Design the vertical shaft that joins a plastic gear to a plastic propeller in a flying toy. Datum: its lower end, on the bottom of the propeller's blind bore.

- Propeller: bore 1.25 mm, 4.7 mm deep; above that a clear hole of at least 1.6 mm. Pressed on from below, after the gear and before the upper bush is put on.
- Bushes: bore 1.5 mm, at heights 11.5 to 14 and 26.1 to 28.6. The shaft goes down through the lower one with its gear already on.
- Gear: bore 1.55 mm, at 22.6 to 25. It is pushed on from below and must stop at that height by itself, since this sets the end play.
- Torque: 4 mN m at full power, 10 for a moment if the blades jam. Hover at 6,800 rpm. Neither plastic part may slip.
- The force of pressing on the propeller must not pass through the gear.
- 200,000 a year.

Everything follows from the order of assembly. The lower end has to pass a 1.5 mm bush before the propeller goes on, so its knurl is only 1.3 mm across, 5 mm long. Even there a jam gives just 10 N mm / 0.43 mm³ = 23 MPa.

The journals are 1.46 mm, which leaves 0.04 mm in the bushes. The gear's seat is knurled at 1.6 mm, larger than the journal, so the gear slides freely up to it and is tight only there. Above it a collar, 2.4 mm across and 0.4 thick, stops the gear at 25 mm. The same collar rests on an anvil while the propeller is pressed on, so the gear is not loaded. At rest it lies 0.7 mm below the upper bush.

Cold heading suits the number: 304 wire is reduced at one end, gathered for seat and collar, then knurled, with almost no waste. Total length is 29.1 mm.

The model, in CadQuery:

```python
"""Shaft. Gear and propeller are both pressed home, against the collar and against the end, and so set the end play."""

import cadquery as cq

CARRIER_Z = 28  # underside of the upper bush's holder; this and the next two are heights above the floor
GEAR_Z = 24
PROPELLER_Z = 0.6
GEAR_HUB_H = 2.4
BUSH_BORE = 1.5
BUSH_L = 2.5
SHAFT_PLAY = 0.04
KNURL_D = 1.3
GEAR_SEAT_D = 1.6
SHAFT_COLLAR_D = 2.4
SHAFT_COLLAR_T = 0.4
HUB_H = 5.5
HUB_WALL = 0.8
SHAFT_D = BUSH_BORE - SHAFT_PLAY
SHAFT_Z = PROPELLER_Z + HUB_WALL  # the propeller's bore bottoms on the shaft
SHAFT_STEP = HUB_H - HUB_WALL + 0.3
SHAFT_L = CARRIER_Z + BUSH_L - SHAFT_Z


def shaft_profile():
    """Radius and height: the propeller's knurl, thin enough to pass the bush; the lower journal; the gear's knurl and collar; the upper journal."""
    end_r, journal_r, seat_r, collar_r = KNURL_D / 2, SHAFT_D / 2, GEAR_SEAT_D / 2, SHAFT_COLLAR_D / 2
    seat_z = GEAR_Z - SHAFT_Z
    collar_z = seat_z + GEAR_HUB_H
    return [(0, 0), (end_r - 0.15, 0), (end_r, 0.3), (end_r, SHAFT_STEP), (journal_r, SHAFT_STEP + 0.2), (journal_r, seat_z - 0.2), (seat_r, seat_z),
            (seat_r, collar_z), (collar_r, collar_z), (collar_r, collar_z + SHAFT_COLLAR_T), (journal_r, collar_z + SHAFT_COLLAR_T),
            (journal_r, SHAFT_L - 0.3), (journal_r - 0.15, SHAFT_L), (0, SHAFT_L)]


shaft = cq.Workplane("XZ").polyline(shaft_profile()).close().revolve(360, (0, 0), (0, 1))

result = shaft
```
